Each end of our slide module has a pulley pocket that is open outward for threading the belt. Design the lid. The housing's end face is 65 wide and 77 high; measure from the middle of its bottom edge. The pocket's mouth is 31 wide and reaches up to z 71.5. At the bottom two screw channels, 9.5 across and centred at (±8, 7), run out through the same face, so the opening starts at z 2.3. Tapped M3 holes, 7.5 deep, are at x ±22.75, z 8.3 and 66.3. The lid carries no load, keeps chips and fingers off a belt running at 5 m/s, and comes off for belt service. It must not reach below the base, which lies on the machine, and no screw head may stand out. It is also the face that customers see. We need 600 a year.

The opening runs from z 2.3 to 71.5, so a lid sized for the pocket alone would leave the two screw channels partly open. I make it 74 mm high, from z 0.3 to 74.3: 2 mm of cover below the channels, and still clear of the machine's surface. At 61 mm wide it overlaps the pocket by 15 mm each side and stays 2 mm inside the housing's edges.

With no load on it, the screw heads set the thickness. An M3 cap head needs a 3.2 mm counterbore, and 5 mm leaves 1.8 mm under it. The outer edge has a 3.5 mm bevel, which stops short of the counterbores.

It is milled from 6061-T6 plate in one clamping, on a carrier that is faced off afterwards, and anodised red as the module's visible end.

CAD program (build123d, mm):

```python
"""End cover. The origin is the middle of its back, at z 37.3 of the brief; here y runs along the height and z outward."""

from build123d import *

CLEAR = {3: 3.4, 4: 4.5, 5: 5.5}
COVER_W = 61
COVER_H = 74
COVER_T = 5
COVER_BEVEL = 3.5
COVER_CORNER = 0.8
COVER_SCREWS = (45.5, 58)
M3_SINK_D = 6
M3_SINK = 3.2
SIDES = (-1, 1)
COVER_HOLES = [(s * COVER_SCREWS[0] / 2, t * COVER_SCREWS[1] / 2) for s in SIDES for t in SIDES]
UP = (Align.CENTER, Align.CENTER, Align.MIN)

with BuildPart() as cover:
    Box(COVER_W, COVER_H, COVER_T, align=UP)
    chamfer(cover.edges().group_by(Axis.Z)[-1], COVER_BEVEL)
    with BuildSketch():  # broken corners
        with GridLocations(COVER_W, COVER_H, 2, 2):
            RegularPolygon(COVER_CORNER, 4)
    extrude(amount=COVER_T, mode=Mode.SUBTRACT)
    with Locations(*[(x, y, COVER_T) for x, y in COVER_HOLES]):
        CounterBoreHole(CLEAR[3] / 2, M3_SINK_D / 2, M3_SINK)

result = cover.part
```
